Design the piece that carries one leg joint of a 2.5 kg humanoid robot, ten to a robot and 30 a year. On the joint's axis it meets a servo horn (four M3 threads on a 14 mm circle, centre screw with a 5.7 mm head) and, opposite, a flanged bearing of 8 mm outside and 9.5 mm flange; the two inner faces are 52 mm apart. The servo in its mount sweeps a radius of 22 mm between them. Beyond that sweep, on a plane parallel to the axis, it bolts to an identical piece or to a flat mount by M3 screws on a 14 mm circle, whose ends stand up to 4 mm inside, and is located by two 2 mm pins. In four of the ten places a flat plate lies 13.5 mm beyond the axis, and the joint must end on it at 17° either way. The servo stalls at 1.08 N m.

I bend a U from 2 mm aluminium: 56 mm outside, 25 wide, with round ends about the axis. Both cheeks get the same holes, so the horn may sit on either side. The 7.99 mm bearing seats are reamed in line after bending, since bending alone wouldn't keep them true; on the horn's side the seat lets the centre screw's head through.

The base's outer face lies 32 mm from the axis. Its inner face is then at 30, and screw ends of 4 mm leave 26, clear of the 22 mm sweep. The base has a pin hole in its middle and four at 8.5 mm each way, so two suit either partner.

For the stop, a rounded lug on each side of the cheeks reaches 3.5 mm beyond their 25 mm width and touches the plate at 17°. It costs nothing in the laser blank, so all ten have it. A 9 mm hole lightens each cheek: at stall, 1,080 N mm on the 199 mm³ left beside it is 5 MPa.

The part in FreeCAD (millimetres):

```python
"""Leg bracket."""

import math
import FreeCAD as App
import Part
from FreeCAD import Vector

M3_CLEAR = 3.4
DOWEL_D = 2
DOWEL_AT = 8.5
HORN_PCD = 14
HORN_HOLES = [(HORN_PCD / 2, 0), (-HORN_PCD / 2, 0), (0, HORN_PCD / 2), (0, -HORN_PCD / 2)]
SEAT_D, SEAT_LEAD_IN = 7.99, 0.3  # N7, a light press; the flange and the screw through the inner ring hold the bearing
T, BEND_R = 2, 2  # aluminium sheet
BEND = T + BEND_R  # from a flange's outer face to the flat
U_SPAN, U_WIDTH = 56, 25
U_LEG = 32
CHEEK_Z = U_SPAN / 2
CHEEK_HOLE, CHEEK_HOLE_AT = 9, 16  # lightens the leg brackets
ROLL_STOP, LUG_X, LUG_R = 17, 13.5, 2.5  # so many degrees either way, a lug meets the flat plate that lies HOLDER_SIDE beyond the axis
HOLDER_SIDE = 13.5
LEG_DOWELS = [(0, 0), *[(s * DOWEL_AT, t * DOWEL_AT) for s in (-1, 1) for t in (-1, 1)]]  # in the leg bracket's base; two are used


def line(start, end):
    return Part.LineSegment(start, end).toShape()


def arc(start, middle, end):
    return Part.Arc(start, middle, end).toShape()


def channel(span, height):
    """Section of a U in sheet: the outer face of its base on v = 0, its legs toward +v."""
    faces = []
    for inset, radius in ((0, BEND), (T, BEND_R)):
        side = span / 2 - inset
        flat, bend = side - radius, inset + radius
        reach = radius * math.sqrt(0.5)
        faces.append(Part.Face(Part.Wire([
            line(Vector(-side, height, 0), Vector(-side, bend, 0)),
            arc(Vector(-side, bend, 0), Vector(-flat - reach, bend - reach, 0), Vector(-flat, inset, 0)),
            line(Vector(-flat, inset, 0), Vector(flat, inset, 0)),
            arc(Vector(flat, inset, 0), Vector(flat + reach, bend - reach, 0), Vector(side, bend, 0)),
            line(Vector(side, bend, 0), Vector(side, height, 0)),
            line(Vector(side, height, 0), Vector(-side, height, 0)),
        ])))
    return faces[0].cut(faces[1]).Faces[0]


def holes(shape, plane, points, diameter, depth):
    """Holes that run from the plane into the shape."""
    for x, y in points:
        drill = Part.makeCylinder(diameter / 2, depth, Vector(x, y, 0), Vector(0, 0, -1))
        shape = shape.cut(drill.transformed(plane.toMatrix()))
    return shape


def u_bracket(height, base_holes, lugs=False):
    """Fork about the z axis, its base toward +y. Either cheek takes the horn or the bearing."""
    base, radius = App.Placement(Vector(0, height, 0), App.Rotation(Vector(1, 0, 0), -90)), U_WIDTH / 2
    bracket = channel(U_SPAN, height + U_WIDTH).extrude(Vector(0, 0, 2 * U_WIDTH))
    bracket.Placement = App.Placement(
        Vector(-U_WIDTH, height, 0),
        App.Rotation(Vector(0, 0, 1), Vector(0, -1, 0), Vector(1, 0, 0), "ZXY"),
    )

    low = -U_SPAN
    outline = Part.Face(Part.Wire([
        arc(Vector(-radius, 0, low), Vector(0, -radius, low), Vector(radius, 0, low)),
        line(Vector(radius, 0, low), Vector(radius, height, low)),
        line(Vector(radius, height, low), Vector(-radius, height, low)),
        line(Vector(-radius, height, low), Vector(-radius, 0, low)),
    ])).extrude(Vector(0, 0, 2 * U_SPAN))
    if lugs:
        stop = math.radians(ROLL_STOP)
        y = (LUG_X * math.sin(stop) + LUG_R - HOLDER_SIDE) / math.cos(stop)
        slot = Part.Face(Part.Wire([
            line(Vector(-LUG_X, y - LUG_R, low), Vector(LUG_X, y - LUG_R, low)),
            arc(Vector(LUG_X, y - LUG_R, low), Vector(LUG_X + LUG_R, y, low), Vector(LUG_X, y + LUG_R, low)),
            line(Vector(LUG_X, y + LUG_R, low), Vector(-LUG_X, y + LUG_R, low)),
            arc(Vector(-LUG_X, y + LUG_R, low), Vector(-LUG_X - LUG_R, y, low), Vector(-LUG_X, y - LUG_R, low)),
        ])).extrude(Vector(0, 0, 2 * U_SPAN))
        outline = outline.fuse(slot).removeSplitter()
    bracket = bracket.common(outline).removeSplitter()

    cheek = App.Placement(Vector(0, 0, CHEEK_Z), App.Rotation())
    bracket = holes(bracket, cheek, [(0, 0)], SEAT_D, U_SPAN)  # seat of the F693ZZ bearing
    seats = [
        edge for edge in bracket.Edges
        if isinstance(edge.Curve, Part.Circle)
        and abs(2 * edge.Curve.Radius - SEAT_D) < 1e-3
        and abs(edge.Curve.Center.z) > CHEEK_Z - 1
    ]
    bracket = bracket.makeChamfer(SEAT_LEAD_IN, seats)
    bracket = holes(bracket, cheek, HORN_HOLES, M3_CLEAR, U_SPAN)  # 25T disc horn, four M3 on a 14 circle
    for points, diameter in base_holes:
        bracket = holes(bracket, base, points, diameter, T)
    return bracket


bracket = u_bracket(U_LEG, [(HORN_HOLES, M3_CLEAR), (LEG_DOWELS, DOWEL_D)], lugs=True)
bracket = holes(bracket, App.Placement(Vector(0, 0, CHEEK_Z), App.Rotation()), [(0, CHEEK_HOLE_AT)], CHEEK_HOLE, U_SPAN)

result = bracket
Part.show(result)
```
